A slit collet grips a sheet from behind through a 7.92 mm hole; this pin runs through the collet and works it. Distances run back from the collet's front face, at rest.
1. The collet's bore is 6.0 mm at the mouth, 5.7 mm from 0.45 mm on, and narrows to 5.1 mm at an inner shoulder 18 mm back. Four fingers form its front.
2. A pull of 1.8 mm must open the bore at the mouth by about 1.2 mm across. Further pull must move the whole collet, without spreading it more.
3. The pull, up to 105 N, comes from a bar with a 7.4 mm bore in its front, from 19.5 to 34.5 mm; an M4 female thread, 7.5 mm deep, starts at the bore's floor. A spring, 5.6 mm inside, lies between collet and bar.
4. It passes the hole with the collet, and may stand 6 mm ahead of it.
5. It is fitted and removed from the front with a hand tool.
6. It slides under load at every hole drilled.
7. 1,000 a year.

Opening 1.2 mm over a 1.8 mm pull fixes the cone: two thirds of a millimetre in diameter per millimetre, or 18 degrees a side. It runs from 5.5 to 7.2 mm, and at rest it just touches the collet's mouth. The 7.2 mm head clears the hole, and its front is tapered to find it.

To stop the spreading, the 5.5 mm body ends in a step that stands 1.8 mm ahead of the collet's inner shoulder. When the two meet, the pull goes to the collet as a whole. From there the shank is 5 mm, so it passes the collet's rear bore and the spring, and its end seats on the bar.

The M4 thread has a 3 mm relief, the thinnest section: 105 / 7.1 = 15 MPa. A slot 1.2 mm wide in the front takes a screwdriver.

The cone rubs on the fingers each cycle, so the pin is turned from 42CrMo4, hardened to 50 HRC, ground on the cone and copper plated.

CAD program (OpenSCAD, mm):

```openscad
// Mandrel. z runs back from its own front face, which at rest stands 3.3 mm ahead of the collet's.

$fn = 96;

eps = 0.01;

// Turned steps and cones: [from diameter, to diameter, length]
MANDREL = [
    [5.4, 7.2, 0.9],
    [7.2, 7.2, 0.6],
    [7.2, 5.5, 2.55],
    [5.5, 5.5, 15.45],
    [5, 5, 18.3],
    [3, 3, 1.2],
    [4, 4, 4.3],
    [4, 3, 0.5]
];
DRIVER_SLOT = [1.2, 0.8];  // width, depth

// Height at which step i starts.
function start(parts, i) = i == 0 ? 0 : start(parts, i - 1) + parts[i - 1][2];

// A turned outline [radius, z] from steps and cones.
function steps(parts) = [
    for (i = [0 : len(parts) - 1], end = [0, 1])
        [parts[i][end] / 2, start(parts, i + end)]
];

// The half section of a turned piece.
module half(parts) {
    polygon(concat([[0, 0]], steps(parts), [[0, start(parts, len(parts))]]));
}

module mandrel() {
    difference() {
        rotate_extrude() half(MANDREL);
        translate([-5, -DRIVER_SLOT[0] / 2, -eps])
            cube([10, DRIVER_SLOT[0], DRIVER_SLOT[1] + eps]);
    }
}

mandrel();
```
